- Job: drive the slewing ring that turns the load on an AGV, at 60°/s, from a gearbox shaft that runs at 360°/s.
- Datum: the gearbox's output face, upward positive.
- Shaft: 20 mm in diameter from a shoulder at 8 mm to its end at 44 mm, with a 6 mm key and an M6 thread in the end.
- The shaft rises through a 44 mm hole in a plate that reaches from 0 to 20 mm.
- Ring: 138 outer teeth, module 3, 20° pressure angle, between 25 and 45 mm. Its axis is 241.5 mm from the shaft's.
- A turning plate passes overhead at 52 mm.
- Peak torque 110 N m, in both directions, with frequent starts and stops.
- Indoor use, greased teeth.
- Yearly need: 400.

The speeds ask for 6:1, thus 138/6 = 23 teeth, and 3 × (138 + 23)/2 gives the centre distance of 241.5 mm. At peak torque the teeth push with 110/0.0345 = 3.2 kN. Over the ring's 20 mm that bends them with roughly 160 MPa, so I use 42CrMo4 with induction-hardened teeth.

The toothed part is 21 mm wide, from 24 to 45 mm, and covers the ring's full face. Below it a hub of 38 mm, 16 mm long, passes through the plate's hole with 3 mm to spare and stands on the shaft's shoulder. The pinion ends 1 mm above the shaft, so a washer and screw in the shaft's end clamp the gear itself.

The blank is turned, the teeth are hobbed and the keyway is broached right through. Its width is held close to the key's: the torque reverses at every stop, and play there would hammer the key's flanks.

The part in FreeCAD (millimetres):

```python
"""Turn pinion. z = 0 is the shaft's shoulder, 8 mm above the gearbox's output face; z points upward."""

import math
import FreeCAD as App
import Part
from FreeCAD import Vector

MODULE, BACKLASH = 3, 0.15
TURN_TEETH = 23
TURN_BORE = 20
TURN_HUB = 16
TURN_W = 21
TURN_HUB_D = 38
TURN_KEY, TURN_KEY_RISE = 6, 2.8  # DIN 6885, JS9 on a key of h9: close on both flanks, as the torque reverses


def polar(radius, angle):
    return Vector(radius * math.cos(math.radians(angle)), radius * math.sin(math.radians(angle)), 0)


def lead_in(diameter, mouth, way, size=0.5):
    return Part.makeCone(diameter / 2 + size, diameter / 2 - size, 2 * size, mouth, way)


def seat(shape, diameter, thickness):
    """A reamed or bored hole through a plate that lies on z = 0, with a lead-in on each face."""
    shape = shape.cut(Part.makeCylinder(diameter / 2, thickness))
    shape = shape.cut(lead_in(diameter, Vector(0, 0, thickness), Vector(0, 0, -1)))
    return shape.cut(lead_in(diameter, Vector(0, 0, 0), Vector(0, 0, 1)))


def keyway(shape, bore_d, width, rise, length):
    reach = bore_d / 2 + rise
    return shape.cut(Part.makeBox(reach, width, length, Vector(0, -width / 2, 0)))


def teeth(count):
    """Outline of a 20 degree involute spur gear, with a tooth on +x."""
    pitch_r = MODULE * count / 2
    base_r, root_r, tip_r = pitch_r * math.cos(math.radians(20)), pitch_r - 1.25 * MODULE, pitch_r + MODULE

    def involute(radius):
        angle = math.acos(min(base_r / radius, 1))
        return math.tan(angle) - angle

    def flank(radius, tooth, side):
        half = (math.pi * MODULE / 2 - BACKLASH) / (2 * pitch_r) + involute(pitch_r) - involute(radius)
        return polar(radius, 360 * tooth / count + side * math.degrees(half))

    edges = []
    for k in range(count):
        edges.append(Part.LineSegment(flank(root_r, k, -1), flank(base_r, k, -1)).toShape())
        for start, end in ((base_r, pitch_r), (pitch_r, tip_r)):
            edges.append(Part.Arc(flank(start, k, -1), flank((start + end) / 2, k, -1), flank(end, k, -1)).toShape())
        edges.append(Part.Arc(flank(tip_r, k, -1), flank(tip_r, k, 0), flank(tip_r, k, 1)).toShape())
        for start, end in ((tip_r, pitch_r), (pitch_r, base_r)):
            edges.append(Part.Arc(flank(start, k, 1), flank((start + end) / 2, k, 1), flank(end, k, 1)).toShape())
        edges.append(Part.LineSegment(flank(base_r, k, 1), flank(root_r, k, 1)).toShape())
        edges.append(Part.Arc(flank(root_r, k, 1), flank(root_r, k + 0.5, 0), flank(root_r, k + 1, -1)).toShape())
    return Part.Face(Part.Wire(edges))


def spur_gear(count, hub_d, hub, width, bore_d, key, rise):
    """The hub lies on z = 0, the keyway toward +x."""
    gear = teeth(count).translated(Vector(0, 0, hub)).extrude(Vector(0, 0, width))
    gear = gear.fuse(Part.makeCylinder(hub_d / 2, hub)).removeSplitter()
    gear = seat(gear, bore_d, hub + width)
    return keyway(gear, bore_d, key, rise, hub + width).removeSplitter()


result = spur_gear(TURN_TEETH, TURN_HUB_D, TURN_HUB, TURN_W, TURN_BORE, TURN_KEY, TURN_KEY_RISE)
Part.show(result)
```
